Spray and gas manifolds bolt to the outside of a thin, round rinsing bowl. Each needs a flat, stiff seat there that doesn't leak.

Datum: the middle of the seat, x across, y along the bowl, mm.
- Manifold: a bar 34 × 156, held by six M4 screws at x = ±12, y = -71, 0 and 71.
- The spray manifold's eight nozzles, 9.4 across, pass through at x = 0, pitch 18, from y = -63 to 63. The gas manifold has 1 mm jets at the same places, and blows through.
- A silicone gasket, 19 wide with ears at the screws, is squeezed from 2 to 1.6. It pushes back with an estimated 1 kN.
- Bowl: 316L, 2.28 thick, 112.02 inside radius, with an opening of 34.3 × 156.3 and corners of 3.5. The seat is 120.25 from the bowl's axis.
- Hot nitrogen and deionized water inside, up to 100 °C.
- 300 a year.

A 2.28 mm shell can't hold threads or stay flat under a gasket, so a thick plate is welded into its opening. It is 316L like the bowl, 34 × 156 mm with 3.5 mm corners, which leaves 0.15 mm all round for the weld.

The blank is laser-cut from thicker plate. Welding will pull it out of flat, so facing, drilling and tapping wait until the bowl is complete. The finished pad is 9.53 mm thick. Its inner long edges then lie flush with the bowl's inside, and the seat stands about 6 mm proud of the shell, clear of the weld.

The M4 holes are blind, 6.1 mm deep, with 3.4 mm of steel left under them. No screw opens a path into the bowl. The nozzle holes are 11.5 mm, about 1 mm clear round each nozzle.

CAD program (build123d, mm):

```python
"""Manifold pad. The origin is the middle of its inner face; z points outward, and the seat lies at z = PAD_T."""

from functools import cache
from build123d import *

PAD_W = 34
PAD_L = 156
PAD_T = 9.53
OPENING_CORNER = 3.5
NOZZLES, NOZZLE_PITCH, MANIFOLD_SCREWS = 8, 18, (24, 71, 2, 3)
PAD_HOLE = 11.5
PAD_THREAD = 6.1
X, Y, Z = Vector(1, 0, 0), Vector(0, 1, 0), Vector(0, 0, 1)
ON_FLOOR = (Align.CENTER, Align.CENTER, Align.MIN)


def grid_of(dx, dy, nx=2, ny=2):
    return [((i - (nx - 1) / 2) * dx, (j - (ny - 1) / 2) * dy) for i in range(nx) for j in range(ny)]


def outline(points):
    """A polygon through (x, y), or (x, y, corner radius)."""
    with BuildSketch() as sketch:
        Polygon(*[p[:2] for p in points], align=None)
        for p in points:
            if len(p) > 2:
                fillet(sketch.vertices().sort_by_distance((p[0], p[1], 0))[0], p[2])
    return sketch.sketch


def prism(points, start, end, axis="Z", mode=Mode.ADD):
    """An outline on the other two axes (X: y, z; Y: x, z; Z: x, y), extruded from start to end."""
    plane, way = {"X": (Plane.YZ, X), "Y": (Plane.XZ, Y), "Z": (Plane.XY, Z)}[axis]
    extrude(Pos(way * start) * (plane * outline(points)), end - start, dir=way, mode=mode)


def facing(at, way, across=None):
    return Plane(Vector(at), x_dir=across, z_dir=way).location


def boss(places, way, d, length, mode=Mode.ADD):
    with Locations(*[facing(p, way) for p in places]):
        Cylinder(d / 2, length, align=ON_FLOOR, mode=mode)


def drill(places, way, d, depth):
    boss(places, way, d, depth, Mode.SUBTRACT)


def at_z(points, z):
    return [(p[0], p[1], z) for p in points]


def rounded(width, height, r, x=0.0, y=0.0):
    return [(x + i * width / 2, y + j * height / 2, r) for i, j in ((1, 1), (-1, 1), (-1, -1), (1, -1))]


JETS = grid_of(0, NOZZLE_PITCH, 1, NOZZLES)


@cache
def make_manifold_pad():
    with BuildPart() as part:
        prism(rounded(PAD_W, PAD_L, OPENING_CORNER), 0, PAD_T)
        drill(at_z(JETS, 0), Z, PAD_HOLE, PAD_T)
        drill(at_z(grid_of(*MANIFOLD_SCREWS), PAD_T), -Z, 4, PAD_THREAD)  # blind, so that the bowl stays tight
    return part.part


result = make_manifold_pad()
```
